- A drone's satellite receiver needs a flat seat on top of a thin mast.
- The mast is a vertical tube, 8 mm outside and 6 mm inside. Its axis is the datum.
- The receiver weighs 60 g and is 80 mm across. Its self-adhesive base is flat over 60 mm and must sit square to the mast.
- The receiver's lead runs down outside the mast. At the seat it leaves 27 mm of radius free.
- A 4.8 g landing puts about 3 N on the seat.
- Sun, showers and 0 to 40 °C.
- The satellite signal must not be shadowed, and a compass sits in the receiver, so magnetic matter is barred.
- Yearly need: 100.

The piece widens from an 8 mm tube to a stable seat, carries very little, and must not disturb a compass. At 100 a year a flared shape like this is sintered from PA12 powder without a mould.

The top is 52 mm across, inside the lead's path. A conical hollow, 34 mm wide at the mouth, takes out material and leaves a flat ring 9 mm wide for the receiver's adhesive, about 1,200 mm².

Below a 2 mm rim the outside narrows in one long curve to 13 mm at the foot, 32 mm under the seat. The tube enters an 8.3 mm socket, 15 mm deep, which leaves room for glue and for the printed surface. It stops on a 3 mm shoulder, which sets the height. A 6 mm hole through the shoulder joins socket and hollow, so loose powder can be cleared from both ends.

The part in FreeCAD (millimetres):

```python
"""Mast cup."""

import math

import FreeCAD as App
import Part
from FreeCAD import Vector

MAST_D = 8
MAST_WALL = 1
MAST_GRIP = 15
MAST_BOSS = 13
CUP_D = 52
CUP_H = 32
MAST_SEAT = MAST_D + 0.1  # glue gap

FLARE_R = 90
bore_r = MAST_D / 2 - MAST_WALL
seat_r = MAST_SEAT / 2 + 0.1

# Flared outside, hollow towards the axis
boss = Vector(MAST_BOSS / 2, 0, 0)
rim = Vector(CUP_D / 2, 0, CUP_H - 2)
chord = rim - boss
sagitta = FLARE_R - math.sqrt(FLARE_R**2 - (chord.Length / 2) ** 2)
inward = Vector(-chord.z, 0, chord.x).normalize()
flare = Part.Arc(boss, (boss + rim) * 0.5 + inward * sagitta, rim).toShape()

# Half section, from the rim over the funnel and down the bore to the boss
section = Part.makePolygon([
    rim,
    Vector(CUP_D / 2, 0, CUP_H),
    Vector(CUP_D / 2 - 9, 0, CUP_H),
    Vector(bore_r, 0, MAST_GRIP + 3),
    Vector(bore_r, 0, MAST_GRIP),
    Vector(seat_r, 0, MAST_GRIP),
    Vector(seat_r, 0, 0),
    boss,
])
profile = Part.Face(Part.Wire(section.Edges + [flare]))
cup = profile.revolve(Vector(0, 0, 0), Vector(0, 0, 1), 360)

result = cup
Part.show(result)
```
